A cutter's sliding beam is driven by a module 1 pinion of 20 teeth, whose axis is square to the beam's front face and 17.5 mm below its middle line. The rack goes on that face, where an 8 mm thick aluminium pad 12 mm high along the middle line can take threads; the pinion's teeth cover the zone from 1 to 14 mm in front of the face, and over the 1,500 mm stroke it meets the beam from 248 to 1,748 mm from its right end, with free space from 70 to 2,100. The drive pushes with 540 N at most, in dust and sparks; 300 racks a year, and the shop's treatment bath takes 2 m.

With the pinion's axis 17.5 mm down and a pitch radius of 10, the pitch line lies 7.5 mm below the screws. The teeth therefore face down, and dust falls out of them.

Bright 15 mm square C45 bar is toothed in one length: 552 teeth, 1,734 mm. That leaves over 100 mm beyond the pinion at both ends of the stroke, avoids a joint to align, and still fits the blackening bath.

Twelve countersunk M5 screws at 150 mm hold it. Their line is 6.5 mm from the back. The 11.2 mm countersinks then leave 0.9 mm to the back and 0.65 mm to the tooth roots, so the line can hardly move either way.

The teeth are thinned by 0.05 mm for backlash. At 540 N over 13 mm of face, tooth bending is near 90 MPa, which unhardened C45 bears easily. Its flanks are nearer their limit: the contact pressure is about 680 MPa, over the 550 or so that they stand for good. The drive pushes so hard only near standstill; at top speed it gives 270 N, and the pressure falls to about 480 MPa. The rack can therefore stay unhardened, but its flanks will wear first, and sooner in dust.

The part in FreeCAD (millimetres):

```python
"""Beam rack.

The origin lies on the screws' line, at the beam's front face and 137 mm from the beam's right end.
x runs left along the beam, y down and z out of the face.
"""

import math
import FreeCAD as App
import Part
from FreeCAD import Vector

MODULE = 1
RACK_SIDE = 15
BEAM_RACK_TEETH = 552
RACK_BACK = 6.5  # from the screws to the rack's back
RACK_SCREW_PITCH = 150
BEAM_RACK_SCREWS = 12
RACK_SINK_D = 11.2  # for ISO 10642 M5
BACKLASH = 0.05  # off each gear's teeth
CLEAR = {2: 2.4, 3: 3.4, 4: 4.5, 5: 5.5, 6: 6.6, 8: 9}


def rack_outline(m, teeth, back, height):
    """A rack along x with its teeth toward y, ending in the middle of a gap."""
    pitch, tip, lean = math.pi * m, height - back, math.tan(math.radians(20))
    thick = (pitch / 2 - BACKLASH) / 2
    crest, foot, root = thick - m * lean, thick + 1.25 * m * lean, tip - 2.25 * m
    flanks = [((k + 0.5) * pitch + dx, y) for k in range(teeth) for dx, y in ((-foot, root), (-crest, tip), (crest, tip), (foot, root))]
    points = [(0, -back), (0, root), *flanks, (teeth * pitch, root), (teeth * pitch, -back), (0, -back)]
    return Part.Face(Part.makePolygon([Vector(x, y, 0) for x, y in points]))


def rack_screws(teeth, screws):
    return [(teeth * MODULE * math.pi / 2 + (k - (screws - 1) / 2) * RACK_SCREW_PITCH, 0) for k in range(screws)]


BEAM_RACK_SPOTS = rack_screws(BEAM_RACK_TEETH, BEAM_RACK_SCREWS)
teeth = BEAM_RACK_TEETH
screws = BEAM_RACK_SPOTS

rack = rack_outline(MODULE, teeth, RACK_BACK, RACK_SIDE).extrude(Vector(0, 0, RACK_SIDE))

sink_r = RACK_SINK_D / 2
holes = []
for x, y in screws:
    holes.append(Part.makeCylinder(CLEAR[5] / 2, RACK_SIDE + 2, Vector(x, y, -1)))
    # 90 degree countersink, as deep as its radius
    holes.append(Part.makeCone(0, sink_r, sink_r, Vector(x, y, RACK_SIDE - sink_r)))
rack = rack.cut(holes)

result = rack
Part.show(result)
```
